- Four of these hold two ground 20 mm guide shafts on a column, one near each shaft end.
- Datum: a milled steel seat, 63 mm wide. The shaft's axis is 31 mm in front of it and parallel to it.
- Seat holes: two M6 threads, 24 mm to either side of the axis.
- The shaft is pushed in lengthwise at assembly, through a carriage, and must come out again for service without marks.
- Side load: up to 300 N on the shaft, in any direction.
- Along the shaft: 13 N of its own weight. At the upper pair a 32 mm buffer ring round the shaft also presses on the end face with 70 N.
- Length along the shaft: 30 mm at most.
- Oil mist; 20 a year.

The shaft has to slide in freely and then be gripped without marks, which calls for a slit clamp and not a set screw. I mill it from 6061, as it is screwed on and lightly loaded, and ream the bore to 20 mm.

A 1.5 mm slit opens the bore to the front. One M5 screw crosses it, 15 mm from the shaft's axis, with its head sunk 6 mm. Even 1 kN of clamping holds about 200 N lengthwise at a friction of 0.1, against 83 N.

The base is 62 mm wide and 12 mm thick, with two 6.6 mm holes for the seat's threads. A side load of 300 N at 31 mm pulls one screw with 9300 / 48 = 194 N. The body is 36 mm wide, so it backs the whole 32 mm buffer ring, and 24 mm long. Chamfers at both ends of the bore lead the shaft in.

The model, in FreeCAD:

```python
"""Shaft support: z runs along the shaft's axis from the middle of the support, the column's seat lies at y = 31, and -y is the front."""

import FreeCAD as App
import Part
from FreeCAD import Vector

FRONT, LEFT, RIGHT = Vector(0, -1, 0), Vector(-1, 0, 0), Vector(1, 0, 0)
CLEAR = {2.5: 2.7, 3: 3.4, 4: 4.5, 5: 5.5, 6: 6.6, 8: 9, 10: 11}
COUNTERBORE = {3: 6, 4: 8, 5: 9.5, 6: 11}


def pair(half, middle=0):
    return middle - half, middle + half


SHAFT_D = 20
COLUMN_SEAT = 31
SUPPORT_T = 24
SUPPORT_W = 36
SUPPORT_BASE = 12
SUPPORT_SCREW_X = pair(24)
PINCH_Y = -15
SLIT = 1.5


def rod(point, way, d, length):
    return Part.makeCylinder(d / 2, length, Vector(*point), way)


def symmetric(half):
    """The corners of the right half, and their mirror images."""
    return half + [(-x, y) for x, y in reversed(half)]


def prism(corners, span):
    """An outline in (x, y), extruded over span along z."""
    points = [Vector(x, y, span[0]) for x, y in corners]
    face = Part.Face(Part.makePolygon(points + points[:1]))
    return face.extrude(Vector(0, 0, span[1] - span[0]))


def round_corners(shape, x, y, radius):
    """Rounds the upright edges at (x, y) and (-x, y)."""
    edges = [
        e for e in shape.Edges
        if abs(e.CenterOfMass.z) < 1e-4
        and abs(abs(e.CenterOfMass.x) - x) < 1e-4
        and abs(e.CenterOfMass.y - y) < 1e-4
    ]
    return shape.makeFillet(radius, edges)


def shaft_bore(d, length, edge=0.5):
    """The shaft's bore with a lead-in at both ends; its seam lies at -y, inside the slit."""
    r, end = d / 2, length / 2
    points = [
        Vector(0, 0, -end),
        Vector(0, -r - edge, -end),
        Vector(0, -r, -end + edge),
        Vector(0, -r, end - edge),
        Vector(0, -r - edge, end),
        Vector(0, 0, end),
    ]
    face = Part.Face(Part.makePolygon(points + points[:1]))
    return face.revolve(Vector(0, 0, 0), Vector(0, 0, 1), 360)


half = SUPPORT_W / 2
shoulder = COLUMN_SEAT - SUPPORT_BASE

support = prism(
    symmetric([(31, COLUMN_SEAT), (31, shoulder), (half - 2, shoulder), (half - 2, 12), (half, 6), (half, -22)]),
    pair(SUPPORT_T / 2),
)
support = round_corners(support, half - 2, shoulder, 3.2)
support = round_corners(support, half, -22, 2)

support = support.cut(shaft_bore(SHAFT_D, SUPPORT_T))
support = support.cut(Part.makeBox(SLIT, 22, SUPPORT_T, Vector(-SLIT / 2, -22, -SUPPORT_T / 2)))

for x in SUPPORT_SCREW_X:
    support = support.cut(rod((x, COLUMN_SEAT, 0), FRONT, CLEAR[6], SUPPORT_BASE))

support = support.cut(rod((half, PINCH_Y, 0), LEFT, CLEAR[5], half))
support = support.cut(rod((half, PINCH_Y, 0), LEFT, COUNTERBORE[5], 6))
support = support.cut(rod((-half, PINCH_Y, 0), RIGHT, 5, half))

result = support
Part.show(result)
```
